The robot balances on this one tyre: it leans sideways by up to about 19° one way and 26° the other, and it turns on the spot with only 4.5 mN m available. Both must happen smoothly, on hard indoor floors.

From the axle's centre, the floor is at 15 mm. The rim is a cylinder 25 mm across and 6.5 mm wide, with a rib round its middle, 2 mm wide and 26.4 mm across. The tyre must stay on without glue and be replaceable by hand. Sideways, from its middle plane, there is 4.3 mm of room on one side and 6 mm on the other.

It carries 3 N and has to pass on 1.5 N of drive or braking without slipping. We need 20 a year, plus spares, and can pay for one simple tool.

Passing on 1.5 N under a 3 N load needs a grip coefficient of 0.5, which natural rubber gives on a clean floor. It is pressed in a two-part mould, simple enough for a small run.

Leaning and turning decide the section. A flat tread would rock from edge to edge and scrub as the robot turns. I make the crown a half round of 3.25 mm radius, almost as wide as the rim. The contact stays small and rolls sideways as the body leans.

The outside is 30 mm across, which puts the axle 15 mm up. The bore is 24.4 mm, so the 25 mm rim stretches it by 2.5 per cent and it grips without glue. A groove 2 mm wide and 0.7 mm deep takes the rim's rib and keeps the tyre from walking off.

Sixty shallow grooves, 0.5 mm wide and 0.2 mm deep, cross the crown. They run along the axle's direction, so both mould halves, which part in the middle plane, pull away freely from the crown.

CAD program (FreeCAD, mm):

```python
"""Tyre."""

import math

import FreeCAD as App
import Part
from FreeCAD import Vector

WHEEL_D, WHEEL_W = 30, 6.5
RIM_D = 25
RIB_D, RIB_W = 26.4, 2  # holds the tyre on
TYRE_STRETCH, TYRE_CROWN = 0.6, WHEEL_W / 2  # the round crown leaves the body free to lean and to turn on the spot
TREADS, TREAD_W, TREAD_DEPTH, TREAD_END_D = 60, 0.5, 0.2, 27

seat, crown = (RIM_D - TYRE_STRETCH) / 2, WHEEL_D / 2 - TYRE_CROWN


def crown_profile(radius, x, points, y=0):
    """Face between the crown's arc outside x and a line through the (x, z) points."""
    z = math.sqrt(radius**2 - (x - crown) ** 2)
    low, high = Vector(x, y, -z), Vector(x, y, z)
    arc = Part.Arc(low, Vector(crown + radius, y, 0), high).toShape()
    line = Part.makePolygon([high] + [Vector(px, y, pz) for px, pz in points] + [low])
    return Part.Face(Part.Wire([arc] + line.Edges))


# one groove over the crown
tread_end = TREAD_END_D / 2
tread = crown_profile(
    TYRE_CROWN - TREAD_DEPTH,
    tread_end,
    [
        (tread_end, WHEEL_W / 2),
        (tread_end + WHEEL_W, WHEEL_W / 2),
        (tread_end + WHEEL_W, -WHEEL_W / 2),
        (tread_end, -WHEEL_W / 2),
    ],
    -TREAD_W / 2,
).extrude(Vector(0, TREAD_W, 0))

rib = seat + (RIB_D - RIM_D) / 2
tyre = crown_profile(
    TYRE_CROWN,
    seat,
    [(seat, RIB_W / 2), (rib, RIB_W / 2), (rib, -RIB_W / 2), (seat, -RIB_W / 2)],
).revolve(Vector(0, 0, 0), Vector(0, 0, 1), 360)
tyre = tyre.cut([
    tread.rotated(Vector(0, 0, 0), Vector(0, 0, 1), (180 + 360 * i) / TREADS)
    for i in range(TREADS)
])

result = tyre
Part.show(result)
```
